Design the wheel body for a 0.41 kg classroom robot that runs on two of them. Distances are from the wheel's mid-plane.

- Shaft: 5.4 mm, 3.7 mm across flats 8 mm long, coming from inboard and ending 0.35 mm outboard.
- Retention: a 2 × 8 mm screw with a 5 mm washer head, into the shaft's end.
- Tyre: silicone, 60 mm outside and 8 mm wide. Free bore 51.0 mm, with a central groove 54.6 mm in diameter and 3.4 mm wide. It should sit stretched by about 1.5%.
- Inboard neighbours: drive housing from 8.6 mm, with a bump at 9 to 13 mm radius that reaches to 6.6 mm; two screw ends at 22.4 mm radius reach to 4.75 mm.
- Nothing may stand outboard of the tyre.
- Torque: 0.21 N m at the shaft when blocked. Weight on the wheel: up to 2 N.
- Indoor floors, knocks against walls.
- Output: 60,000 a year.

The tyre and the shaft fix the two ends of this part, and five spokes join them. ABS is stiff and takes knocks, and injection moulding forms flats, rib and spokes at once, with the tool parted at mid-plane.

The rim is 51.8 mm with a 55.4 mm rib, which stretches the tyre by 1.5% and keeps it from walking off. It is 7.6 mm wide and clears the screw ends by 0.95 mm.

The flatted socket is 0.05 mm under the shaft, to take up play. A boss 8 mm in diameter runs 5 mm inboard to give the flats length. At 0.21 N m they press with about 16 MPa at their edges, which ABS bears. The boss still ends 3.6 mm short of the housing.

The hub is 4 mm thick, so the screw's head stays inside the tyre's width. Two through holes and two blind ones core it out. The spokes are slotted, and thin from 3.7 mm at the hub to about 2.8 mm at the rim.

CAD program (CadQuery, mm):

```python
"""Wheel."""

from math import radians, sqrt, tan
import cadquery as cq

DRAFT = 0.5
SLOPE = tan(radians(DRAFT))
SHEET = 1.5
BRACKET_Y = 22.5
SHAFT_D = 5.4
SHAFT_AF = 3.7
SHAFT_L = 36.6
CASE_T = 9.3
DRIVE_Y = BRACKET_Y + SHEET / 2 + CASE_T
WHEEL_Y = 50.5
RIM_ID, RIM_OD, RIM_W = 46.6, 51.8, 7.6
RIB_D, RIB_W = 55.4, 3.4
HUB_D, HUB_T, HUB_HOLE_D, HUB_HOLE_R = 18, 4, 2.8, 6.3
BOSS_D, BOSS_L, SOCKET_GRIP = 8, 5, 0.05
SPOKES, SPOKE_ROOT_W, SPOKE_TIP_W, SPOKE_SLOT_W, SPOKE_SLOT_R = 5, 5.6, 4.4, 2, (11.3, 22.7)
SPOKE_TIP_T, SPOKE_STEP, SPOKE_BLEND = 2.6, 0.3, 1.2  # the spokes lie a step below the hub's face, and blend into the rim
WHEEL_SCREW_D = 2


def draft_pin(d, length, down=False):
    """A round pin or cored hole of diameter d where it starts, narrowing along its length."""
    way = cq.Vector(0, 0, -1 if down else 1)
    return cq.Solid.makeCone(d / 2, d / 2 - length * SLOPE, length, cq.Vector(0, 0, 0), way)


def flatted(d, across):
    """A circle with two flats that face +y and -y."""
    return cq.Sketch().circle(d / 2).rect(d + 1, across, mode="i")


SOCKET_FLOOR = DRIVE_Y + SHAFT_L / 2 - WHEEL_Y


def wheel_openings():
    """The windows between the five spokes, which flare into the rim, and the slot in each spoke."""
    reach = RIM_ID / 2 + 0.4
    root = HUB_D / 2 - 1
    windows = (
        cq.Sketch()
        .circle(reach)
        .circle(HUB_D / 2, mode="s")
        .parray(0, 0, 360, SPOKES)
        .polygon(
            [
                (root, -SPOKE_ROOT_W / 2),
                (reach, -SPOKE_TIP_W / 2),
                (reach, SPOKE_TIP_W / 2),
                (root, SPOKE_ROOT_W / 2),
                (root, -SPOKE_ROOT_W / 2),
            ],
            mode="s",
        )
        .reset()
        .vertices()
        .filter(lambda v: v.Center().Length > HUB_D / 2 + 1)
        .fillet(1.4)
        .reset()
        .vertices()
        .filter(lambda v: v.Center().Length < HUB_D / 2 + 1)
        .fillet(0.6)
        .reset()
    )
    slots = (
        cq.Workplane("XY")
        .polarArray(sum(SPOKE_SLOT_R) / 2, 0, 360, SPOKES)
        .slot2D(SPOKE_SLOT_R[1] - SPOKE_SLOT_R[0], SPOKE_SLOT_W)
        .extrude(HUB_T, taper=-1)
    )
    return (
        cq.Workplane("XY")
        .placeSketch(windows)
        .extrude(HUB_T, taper=-1)
        .union(slots)
        .mirror("XY", union=True)
    )


def spoke_blends(openings):
    """The fillets in which the spokes' outboard faces run into the rim."""
    face, rim = HUB_T / 2 - SPOKE_STEP, RIM_ID / 2 + 0.3
    return (
        cq.Workplane("XZ")
        .moveTo(rim - SPOKE_BLEND, face)
        .threePointArc(
            (rim - SPOKE_BLEND * (1 - sqrt(0.5)), face + SPOKE_BLEND * (1 - sqrt(0.5))),
            (rim, face + SPOKE_BLEND),
        )
        .lineTo(rim + 0.5, face + SPOKE_BLEND)
        .lineTo(rim + 0.5, face - 0.5)
        .lineTo(rim - SPOKE_BLEND, face - 0.5)
        .close()
        .revolve(360, (0, 0, 0), (0, 1, 0))
        .cut(openings)
    )


openings = wheel_openings()
blends = spoke_blends(openings)

wheel = (
    cq.Workplane("XY", origin=(0, 0, -HUB_T / 2))
    .circle(RIM_OD / 2 - 0.3)
    .extrude(HUB_T - SPOKE_STEP)
    .cut(openings)
)
wheel = wheel.faces(">Z").edges().filter(lambda e: e.Length() < 2 * RIM_OD).fillet(0.3)

hub_face = cq.Solid.makeCone(
    HUB_D / 2 - 0.4, HUB_D / 2 - 0.5, SPOKE_STEP, cq.Vector(0, 0, HUB_T / 2 - SPOKE_STEP)
)
wheel = wheel.union(cq.Workplane(obj=hub_face)).union(blends)

# the spokes thin toward the rim
thinning = (
    cq.Workplane("XZ")
    .polyline([
        (HUB_D / 2 + 1, -HUB_T / 2),
        (RIM_OD / 2, -HUB_T / 2),
        (RIM_OD / 2, HUB_T / 2 - SPOKE_STEP - SPOKE_TIP_T),
    ])
    .close()
    .revolve(360, (0, 0, 0), (0, 1, 0))
)

# rim, with the rib that keeps the tyre on
rim_half = [
    (RIM_ID / 2, 0),
    (RIM_ID / 2 + 0.3, RIM_W / 2),
    (RIM_OD / 2 - 0.04, RIM_W / 2),
    (RIM_OD / 2, RIB_W / 2),
    (RIB_D / 2 - 0.3, RIB_W / 2),
    (RIB_D / 2 - 0.03, RIB_W / 2 - 0.3),
    (RIB_D / 2, 0),
]
rim = (
    cq.Workplane("XZ")
    .polyline(rim_half + [(x, -z) for x, z in rim_half[-2:0:-1]])
    .close()
    .revolve(360, (0, 0, 0), (0, 1, 0))
)

socket = (
    cq.Workplane("XY", origin=(0, 0, -BOSS_L))
    .placeSketch(flatted(SHAFT_D - SOCKET_GRIP, SHAFT_AF - SOCKET_GRIP))
    .extrude(BOSS_L + SOCKET_FLOOR)
)
wheel = (
    wheel.cut(thinning)
    .union(rim)
    .union(cq.Workplane(obj=draft_pin(BOSS_D, BOSS_L, down=True)))
    .cut(socket)
)
wheel = wheel.faces("<Z").edges().filter(lambda e: e.Length() < BOSS_D).chamfer(0.3)

screw_hole = (
    cq.Workplane("XY", origin=(0, 0, -BOSS_L - 1))
    .circle(WHEEL_SCREW_D / 2 + 0.1)
    .extrude(BOSS_L + HUB_T)
)
wheel = wheel.cut(screw_hole)

# Two holes through the hub, and two blind ones from the inboard face
for side in (1, -1):
    through = draft_pin(HUB_HOLE_D, HUB_T).translate(cq.Vector(0, side * HUB_HOLE_R, -HUB_T / 2))
    blind = draft_pin(HUB_HOLE_D, HUB_T - 1.5).translate(cq.Vector(side * HUB_HOLE_R, 0, -HUB_T / 2))
    wheel = wheel.cut(cq.Workplane(obj=through)).cut(cq.Workplane(obj=blind))

result = wheel
```
